The top of our carrier robot is a formed ABS cover, 3 mm thick, with a large hole in it that leaves narrow, soft rims. Design the piece that lies on it, stiffens it and gives people a hard surface to lean on. 200 a year.

Origin at the robot's middle, x to the rear. The cover's flat is 832 × 562 mm with 101 mm corner radii. Through it pass:
- a lifting deck, 580 × 430 mm, centred at x = 75, which moves up and down;
- a fixed mast tube, 40 (x) × 80 mm, centred at x = -377, over which the cover is lowered;
- two 22 mm buttons at (-322, -118) and (-322, -154);
- two M16 antennas at (-332, ±236).

Eight M5 posts support the cover from below at x = ±100 and ±290, y = ±238. Cleaning is with a damp cloth.

What the ABS lacks is stiffness beside the deck, where only about 62 mm of rim remains. A 5 mm sheet of 5052 aluminium over the whole top supplies it: the metal is some thirty times as stiff as ABS and costs little height. It is flat, so it is laser cut, its edges are broken on the router for people's hands, and it is powder coated against scratches and damp.

The outline is 830 × 560 mm with R100 corners, just inside the cover's flat, so no edge overhangs the rounding.

The deck's opening has 3 mm of play all round because the deck moves; the mast's has 2 mm, enough to lower the cover over it. Buttons and antennas get holes 0.5 mm over size, and their nuts clamp sheet and ABS together: 8 mm, and 4 mm of nut, on 14 mm of thread. Eight 5.5 mm holes take screws into the posts, so beside the deck the load of a leaning hand goes to the posts.

The thickness is set in front of the deck and behind it, where no post stands for 476 mm across the robot. Taken as a plain strip, even the 197 mm in front of the deck would sink some 49 mm under a hand of 200 N if the sheet were 2 mm thick; at 5 mm it sinks about 3 mm. Behind the deck only 47 mm of sheet remains, and the 5 mm strip alone would still sink some 13 mm; there the cover's wall, 71 mm high and 3 mm thick, has to carry it. As a beam over the same 476 mm the wall sinks some 2 mm, and the strip's tilt toward the deck adds about 1 mm. The price is weight: 2.6 kg, where 2 mm would weigh 1 kg. The screws into the posts are M5 × 16, which leaves 8 mm of thread in each post below sheet and ABS. The mast's cladding stands on the sheet, so its designer is asked to make it 3 mm shorter at the foot than a 2 mm sheet would need.

The part in build123d (millimetres):

```python
"""Top plate."""

from build123d import *

BASE_L, BASE_W, BASE_R = 850, 580, 110
TOP_PLATE_T = 5  # people lean on it where no post stands for 476
TOP_BUTTONS = [(-322, -118), (-322, -154)]
ANTENNAS = [(-332, -236), (-332, 236)]
STANDOFF_XS = (-290, -100, 100, 290)
STANDOFFS = [(x, y) for x in STANDOFF_XS for y in (-238, 238)]  # the eight posts under the cover
DECK_X = 75
DECK_L = 580
DECK_W = 430
MAST_X = -408
MAST_D = 53
MAST_T = 2
MAST_BACK = MAST_X + MAST_D
SPINE_W = 80
SPINE_D = 40
SPINE_X = MAST_BACK - MAST_T - SPINE_D / 2
CLEAR = {3: 3.4, 4: 4.5, 5: 5.5, 6: 6.6, 8: 9, 10: 11}
CUT, UP, DOWN = Mode.SUBTRACT, (0, 0, 1), (0, 0, -1)
REAR = (1, 0, 0)
LEFT = (0, -1, 0)
FOOTED = (Align.CENTER, Align.CENTER, Align.MIN)


def at(point, z=UP, x=None):
    """A place whose z axis points that way."""
    return Plane(origin=point, z_dir=z, x_dir=x or (REAR if abs(z[0]) < 0.5 else LEFT)).location


def level(points, z):
    return [(x, y, z) for x, y in points]


def block(x0, x1, y0, y1, z0, z1, mode=Mode.ADD, r=0, axis=Axis.Z):
    """A box between these faces, with its edges along the axis rounded."""
    box = Solid.make_box(x1 - x0, y1 - y0, z1 - z0, Plane((x0, y0, z0)))
    add(box.fillet(r, box.edges().filter_by(axis)) if r else box, mode=mode)


def rods(d, points, way, length, mode=Mode.ADD):
    with Locations(*[at(p, way) for p in points]):
        Cylinder(d / 2, length, align=FOOTED, mode=mode)


def holes(d, points, way, depth):
    rods(d, points, way, depth, CUT)


def top_openings(z, depth):
    """The ways for deck, spine, buttons, antennas and screws, alike in the upper cover and the top plate."""
    block(DECK_X - DECK_L / 2 - 3, DECK_X + DECK_L / 2 + 3, -DECK_W / 2 - 3, DECK_W / 2 + 3, z - depth, z, CUT, 6)
    block(SPINE_X - SPINE_D / 2 - 2, SPINE_X + SPINE_D / 2 + 2, -SPINE_W / 2 - 2, SPINE_W / 2 + 2, z - depth, z, CUT, 5)
    for d, spots in ((22.5, TOP_BUTTONS), (16.5, ANTENNAS), (CLEAR[5], STANDOFFS)):
        holes(d, level(spots, z), DOWN, depth)


with BuildPart() as p:
    block(10 - BASE_L / 2, BASE_L / 2 - 10, 10 - BASE_W / 2, BASE_W / 2 - 10, 0, TOP_PLATE_T, r=BASE_R - 10)
    top_openings(TOP_PLATE_T, TOP_PLATE_T)

result = p.part
```
